Inboard of the flap, each wing of a UAV needs a fixed piece to complete its trailing edge. It bonds to the rear spar's flat back, which is 258 mm behind the leading edge at the wing root and, with the skins' edges, 22 mm high. It must fill the span from the wing root to the flap, which begins 332 mm out and needs clearance to move. The wing's section ends 328 mm behind the root's leading edge, in an edge centred 4 mm above the flat underside. Air load is about 10 N, and people will lean on it during rigging. It weighs on the balance, so it should be light. Forty a year, the same piece on both sides.

The shape is a plain wedge, 330 mm long, 70 deep and 22 high, which stops 2 mm short of the flap. Solid nylon would weigh about 270 g, so it has to be hollow.

Sintered PA12 allows that in one piece with 1 mm walls, at about 52 g. Five cells are open toward the spar. Loose powder falls out there, and the spar closes them when the piece is bonded on. The walls between the cells, every 66 mm, keep a leaning hand from denting the faces, and their front edges add glue area.

The cells stop 7 mm short of the trailing edge, where the wedge becomes too thin for two walls. The last part is solid and ends 1.3 mm thick, blunt enough to survive handling. The piece is painted to match the wing.

The part in OpenSCAD (millimetres):

```openscad
/*
Fixed edge. Hollow, with its cells open toward the rear spar.

x runs along the span from the middle of the piece, y aft and z up.
y = 0 is the flap's hinge line, 1.5 behind the spar's back; z = 0 lies 11 above the wing's flat underside.
*/

$fn = 96;
eps = 0.01;

CHORD = 328;
SKIN_END = 258;
SKIN_END_Z = 22;
HINGE_GAP = 1.5;
HINGE_Y = SKIN_END + HINGE_GAP;
HINGE_Z = SKIN_END_Z / 2;
EDGE_Z = 4;
EDGE_T = 1.3;  // trailing edge
FLAP = [332, 890];
EDGE = [for (k = [-1, 1]) [CHORD - HINGE_Y, EDGE_Z - HINGE_Z + k * EDGE_T / 2]];
FIXED_EDGE = [[-HINGE_GAP, -HINGE_Z], EDGE[0], EDGE[1], [-HINGE_GAP, HINGE_Z]];
FIXED_EDGE_L = FLAP[0] - 2;
FIXED_EDGE_WALL = 1;
FIXED_EDGE_CELLS = 5;

pitch = (FIXED_EDGE_L - FIXED_EDGE_WALL) / FIXED_EDGE_CELLS;

// Extrudes a [y, z] profile along the span, centred on x = 0
module along_span(length) {
    rotate([90, 0, 90])
        linear_extrude(height = length, center = true)
            children();
}

module cell_profile() {
    front = FIXED_EDGE[0][0];
    low = FIXED_EDGE[0][1];
    back = FIXED_EDGE[1][0];
    end = FIXED_EDGE[1][1];
    high = FIXED_EDGE[3][1];
    wall = FIXED_EDGE_WALL;
    share = 0.9;
    y = front + share * (back - front);
    z0 = low + share * (end - low);
    z1 = high + share * (end + EDGE_T - high);
    polygon([
        [front - eps, low + wall],
        [front, low + wall],
        [y, z0 + wall],
        [y, z1 - wall],
        [front, high - wall],
        [front - eps, high - wall]
    ]);
}

difference() {
    along_span(FIXED_EDGE_L)
        polygon(FIXED_EDGE);
    for (k = [0 : FIXED_EDGE_CELLS - 1])
        translate([pitch * (k - (FIXED_EDGE_CELLS - 1) / 2), 0, 0])
            along_span(pitch - FIXED_EDGE_WALL)
                cell_profile();
}
```
